- The left one of the two pivots of a camera head that swivels in a fork. The camera's lead, 1.6 thick, must pass through it, and it must end the swing at 125° to either side.
- Positions run outward along the axis from the head's middle.
- 12 to 20.7: the head's 9.0 bore, with an M4 set screw from below at 16.3. The head is full of gas too, so seat and screw are set in a weak sealant, which keeps the sewage out and which a puller breaks.
- 21 to 24.6: the fork's 11.1 bore, the moving border between sewage and gas at 1 bar.
- 25 to 29: a ball bearing, 12 × 18 × 4.
- 29 to 31.5: a fixed 3 mm pin, 12 from the axis, on the side away from the camera's forward view. The fork's pocket leaves a radius of 13.5 round the axis.
- The motor can press against the stop with 0.9 N m.
- It goes in from outside, after the head. Annual need: 100.

The lead would wear if it crossed the gap in the open, so the pivot is a tube with a 6 mm bore. In the head its outside is 8.97, which leaves a 1.5 mm wall. The spot for the set screw is only 0.6 deep, so 0.9 mm of wall remains under it. Behind the seal's groove the wall is 1.3 mm.

The stop is a lug on the outer end, 1.5 thick and reaching 13 mm from the axis. For 125° each way, the lug and the pin together must fill the remaining 55° on each side. The 3 mm pin takes asin(1.5 / 12) = 7.2° of that, so the lug spans 47.8° to each side of its middle. At 0.9 N m it meets the pin with 75 N.

It is turned from 316 for the sewage; lug and spot are then milled. The steps grow outward, from 8.97 through 11 to 12, so the part slides in through bearing and seal bore, until the 12 seat, a k5 fit, presses into the bearing's inner ring over the last 4 mm. A 1 mm collar keeps the lug off the bearing's outer ring.

The model, in build123d:

```python
"""Wire trunnion. z runs outward from its inner end, which lies 12.2 from the head's middle; with the camera looking ahead, x points ahead and y down."""

import math
from build123d import *

def polar(radius, angle):
    return radius * math.cos(math.radians(angle)), radius * math.sin(math.radians(angle))


POINT = 140  # angle of the drills
LEAD, EDGE, SEAL_CONE = 0.5, 0.3, (1, 2.5)  # lead-in of bores, broken edge of turned steps, rise and length of a seal's lead-in (DIN 3760)
BOND = 0.03
RELIEF = 0.04
THIN_W = 2
B6701 = (12, 18, 4)
COLLAR = 1
FORK_GAP = 21
FORK_FLOOR = 29
TRUNNION_GROOVE = 8.6
TRUNNION_BORE = 6
SWIVEL_RANGE = 125
STOP_PIN = (3, 8)
STOP_PIN_R = 12
STOP_LUG = (26, 1.5)
HEAD_X = 20.7
HEAD_WELL = (24, 38)
TRUNNION_X = HEAD_WELL[0] / 2 + 0.2
TRUNNION_SCREW_X = 16.3
TRUNNION_SPOT = (4.1, 0.6)
TRUNNION = [(9 - BOND, HEAD_X - TRUNNION_X), (11, FORK_FLOOR - B6701[2] - HEAD_X), B6701[::2], (13.5, COLLAR)]  # seats of head, O-ring and bearing


def stations(steps, start=0):
    """Steps (diameter, length) laid end to end: (diameter, from, to)."""
    out = []
    for d, length in steps:
        out.append((d, start, start + length))
        start += length
    return out


def contour(steps, start=0, edge=EDGE, inside=False, ends=(True, True), cones=()):
    """The line (radius, z) along turned steps, outside or inside, with the outer corners chamfered. cones: the corners (step, 0 or 1) that a seal passes."""
    rows, way, line = stations(steps, start), -1 if inside else 1, []
    for k, (d, z0, z1) in enumerate(rows):
        before = way * (d - rows[k - 1][0]) / 2 if k else 9 * ends[0]
        after = way * (d - rows[k + 1][0]) / 2 if k + 1 < len(rows) else 9 * ends[1]
        for end, rise, z, inward in ((0, before, z0, 1), (1, after, z1, -1)):
            across = along = min(edge, 0.4 * rise, 0.3 * (z1 - z0))
            if (k, end) in cones:
                across, along = (size * min(1, rise / SEAL_CONE[0]) for size in SEAL_CONE)
            line += [(d / 2 - way * across, z), (d / 2, z + inward * along)][::inward] if across > RELIEF else [(d / 2, z)]
    return list(dict.fromkeys(line))


class Round(BasePartObject):
    """A line (radius, z), closed along the axis and turned about it."""

    def __init__(self, line, mode=Mode.ADD):
        line = [(0, line[0][1])] * (line[0][0] > 0) + list(line) + [(0, line[-1][1])] * (line[-1][0] > 0)
        super().__init__(Solid.revolve(Face(Wire.make_polygon([(r, 0, z) for r, z in line])), 360, Axis.Z), mode=mode)


class Bored(Round):
    def __init__(self, steps, start=0, edge=LEAD, ends=(True, True)):
        super().__init__(contour(steps, start, edge, True, ends), Mode.SUBTRACT)


class Groove(BasePartObject):
    """A turned groove with its floor at diameter d."""

    def __init__(self, d, z, width, to):
        ring = Face(Wire.make_polygon([(d / 2, 0, z), (to / 2, 0, z), (to / 2, 0, z + width), (d / 2, 0, z + width)]))
        super().__init__(Solid.revolve(ring, 360, Axis.Z), mode=Mode.SUBTRACT)


def tip(d):
    return d / 2 / math.tan(math.radians(POINT / 2))


class Drilled(Round):
    """A hole down from its place; a blind one ends in the drill's point."""

    def __init__(self, d, depth, blind=False, lead=0):
        mouth = [(d / 2 + lead, 0), (d / 2, -lead)] if lead else [(d / 2, 0)]
        super().__init__([*mouth, (d / 2, -depth)] + [(0, -depth - tip(d))] * blind, Mode.SUBTRACT)


def facing(way, *points):
    """Places whose z points that way: for holes, and for the screws that go into them."""
    across = (0, 1, 0) if way[0] else (1, 0, 0)
    return [Plane(point, across, way).location for point in points]


TRUNNION_RING, TRUNNION_L = FORK_GAP + 0.7 - TRUNNION_X, stations(TRUNNION)[-1][2]


def trunnion(side):
    """It slides into the head up to its shoulder; the set screw's spot lies on that side of y."""
    with BuildPart() as pin:
        Round(contour(TRUNNION, ends=(True, False)))
        Groove(TRUNNION_GROOVE, TRUNNION_RING, THIN_W, TRUNNION[2][0])
        with Locations(*facing((0, side, 0), (0, side * TRUNNION[0][0] / 2, TRUNNION_SCREW_X - TRUNNION_X))):
            Drilled(*TRUNNION_SPOT)
    return pin.part


d, thick = STOP_LUG
half = 180 - SWIVEL_RANGE - math.degrees(math.asin(STOP_PIN[0] / 2 / STOP_PIN_R))
with BuildPart() as pin:
    add(trunnion(1))
    with BuildSketch(Plane.XY.offset(TRUNNION_L)) as lug:
        Polygon((0, 0), polar(d, -half), polar(d, half), align=None)
        Circle(d / 2, mode=Mode.INTERSECT)
        Circle(TRUNNION[-1][0] / 2)
        fillet([v for v in lug.vertices() if v.X > 0 and math.hypot(v.X, v.Y) < d / 2 - 1], 2.5)
    extrude(amount=thick)
    Bored([(TRUNNION_BORE, TRUNNION_L + thick)], edge=EDGE)

result = pin.part
```
